Two axes of a take-out robot pull themselves along an open AT5 belt, 32 mm wide. Please design the toothed pulley, the same for both: 800 a year.

All distances are from the gearbox's face. The shaft is 22 mm in diameter, with a shoulder at 10 and its end at 45.5. Its key is 6 wide and 29.5 long with round ends, and stands 2.5 proud. The gearbox's mounting plate fills 0 to 20 around a 68 mm bore. The belt's middle runs at 47.

Beyond the shaft a steel journal supports the outer end. Its spigot, 32 mm across and 18 long, starts at 46, and an M8 screw into the shaft draws it against the pulley.

One turn must move the axis 160 mm. Peak belt force is 1,350 N, or 34 N m, with 19 teeth in mesh. Flanged idlers guide the belt sideways.

A turn of 160 mm at 5 mm pitch means 32 teeth, 49.7 mm across. AT5 toothed bar is sold in aluminium, so no teeth have to be cut. The bar is sawn and held by its teeth, recess and bore are turned in one chucking so that teeth and journal run true, then the hub is turned and the keyway is broached.

The toothed face is 34 mm wide, 1 mm more than the belt on each side. It needs no flanges, since the idlers steer the belt. A plain 40 mm hub, 20 long, bridges the distance to the shaft's shoulder and turns freely in the plate's bore.

At the outer end a recess 32 mm wide and 18 deep centres the journal. Its floor lies 0.5 mm beyond the shaft's end, so the M8 screw clamps the pulley and not the shaft.

The key's force is 34 N m / 11 mm = 3.1 kN. On 23.5 x 2.5 mm of straight flank that is 53 N/mm², which 6061-T6 stands.

CAD program (FreeCAD, mm):

```python
"""Pulley. z = 0 is the hub's end at the shaft's shoulder, 10 mm from the gearbox's face; z points away from the gearbox."""

import math
import FreeCAD as App
import Part
from FreeCAD import Vector

Z = Vector(0, 0, 1)
KEY_DEPTH = {5: 2.3, 6: 2.8}  # DIN 6885, in the hub
BELT_TOOTH = 1.2
TOOTH_TIP = 2.5
TOOTH_ROOT = 3.6
PULLEY_TEETH = 32
PULLEY_D = 49.7
PULLEY_L = 54
PULLEY_FACE = 34
PULLEY_HUB = 40
PULLEY_RECESS = (32, 18)
LARGE_OUT_D, LARGE_KEY = 22, 6  # 750 W


def outline(points):
    """A face through the points."""
    return Part.Face(Part.makePolygon(points + points[:1]))


def turned(profile):
    """A profile of (diameter, z) revolved about z."""
    return outline([Vector(d / 2, 0, z) for d, z in profile]).revolve(Vector(0, 0, 0), Z, 360)


def keyway(bore, width, span):
    """DIN 6885 hub keyway toward +x."""
    return Part.makeBox(bore / 2 + KEY_DEPTH[width], width, span[1] - span[0], Vector(0, -width / 2, span[0]))


def pulley_outline():
    """AT5 gaps, 0.1 wider than the belt's teeth."""
    tip, root = PULLEY_D / 2, PULLEY_D / 2 - BELT_TOOTH
    gap = [(tip, -TOOTH_ROOT - 0.1), (root, -TOOTH_TIP - 0.1), (root, TOOTH_TIP + 0.1), (tip, TOOTH_ROOT + 0.1)]
    points = []
    for k in range(PULLEY_TEETH):
        for r, w in gap:
            a = 2 * math.pi * k / PULLEY_TEETH + w / 2 / r
            points.append(Vector(r * math.cos(a), r * math.sin(a), 0))
    return points


def pulley_profile():
    bore, hub, recess, floor = LARGE_OUT_D, PULLEY_L - PULLEY_FACE, PULLEY_RECESS[0], PULLEY_L - PULLEY_RECESS[1]
    outside = [(PULLEY_HUB - 1, 0), (PULLEY_HUB, 0.5), (PULLEY_HUB, hub), (PULLEY_D + 0.3, hub), (PULLEY_D + 0.3, PULLEY_L)]
    return outside + [(recess + 1, PULLEY_L), (recess, PULLEY_L - 0.5), (recess, floor), (bore, floor), (bore, 0.5), (bore + 1, 0)]


part = outline(pulley_outline()).extrude(Z * PULLEY_L)
part = part.common(turned(pulley_profile()))
part = part.cut(keyway(LARGE_OUT_D, LARGE_KEY, (0, PULLEY_L)))

result = part.removeSplitter()
Part.show(result)
```
